This rail closes the front of a painted chest of drawers just under its top. It runs between two posts 826 mm apart, which offer it a face 40 mm deep. Height is limited to 20 mm, since two drawers sit directly below.

At mid-length an upright divider, 18 mm wide and 40 deep, meets the rail's underside and separates those drawers. The top is a 25 mm MDF board that lies on the rail. The rail must hold it down, and nothing may show on the board's upper surface.

Loads: 250 N down from things standing on the top, and 500 N up when two people lift the chest by the top's edge. Heated room. We build 2,000 chests a year, with one of these in each.

I make the rail from beech, 826 mm long, 40 deep and 18 high, sawn, bored in a jig and painted. The divider ties it at mid-length to the rail below, so the two share the load from above.

The top is held from below, out of sight. Four 4 × 35 screws pass through the rail at 110 and 330 mm either side of the middle. Each has 17 mm in the board and stops 8 mm short of its surface. Lifting puts 500 / 4 = 125 N on each. The heads are countersunk, clear of the drawers.

Each end has two 8 mm dowel holes, 20 mm apart and 16 deep. The divider's two dowels need more care, because a 16 mm hole would leave only 2 mm of the rail. Theirs are 12 mm deep and leave 6, and the dowels reach further into the divider instead.

CAD program (FreeCAD, mm):

```python
"""Top front rail."""

import FreeCAD as App
import Part
from FreeCAD import Vector

CASE_W = 950
POST_W = 62
RAIL_T = 18
RAIL_D = 40
EDGE_R = 1.5  # eased edges, which mark the seams of the frame
WIDE_W = CASE_W - 2 * POST_W
ROOM = 1
DOWEL_D = 8
DOWEL_L = 30
DOWEL_SPREAD = 20
DOWEL_DEEP = DOWEL_L / 2 + ROOM
DIVIDER_DOWEL_IN = 11  # what a thin rail takes of the divider's dowel
TOP_SCREW_D = 4
TOP_SCREW_HOLE = 4.5
RAIL_SCREW_X = [-330, -110, 110, 330]

rail = Part.makeBox(
    WIDE_W, RAIL_D, RAIL_T, Vector(-WIDE_W / 2, -RAIL_D / 2, -RAIL_T / 2)
)
long_edges = [e for e in rail.Edges if e.BoundBox.XLength > WIDE_W / 2]
rail = rail.makeFillet(EDGE_R, long_edges)

for y in (-DOWEL_SPREAD / 2, DOWEL_SPREAD / 2):
    for end in (-1, 1):
        rail = rail.cut(
            Part.makeCylinder(
                DOWEL_D / 2,
                DOWEL_DEEP,
                Vector(end * WIDE_W / 2, y, 0),
                Vector(-end, 0, 0),
            )
        )

    # divider holes
    rail = rail.cut(
        Part.makeCylinder(
            DOWEL_D / 2, DIVIDER_DOWEL_IN + ROOM, Vector(0, y, -RAIL_T / 2)
        )
    )

# countersinks
for x in RAIL_SCREW_X:
    bottom = Vector(x, 0, -RAIL_T / 2)
    rail = rail.cut(Part.makeCylinder(TOP_SCREW_HOLE / 2, RAIL_T, bottom))
    rail = rail.cut(Part.makeCone(TOP_SCREW_D, 0, TOP_SCREW_D, bottom))

result = rail
Part.show(result)
```
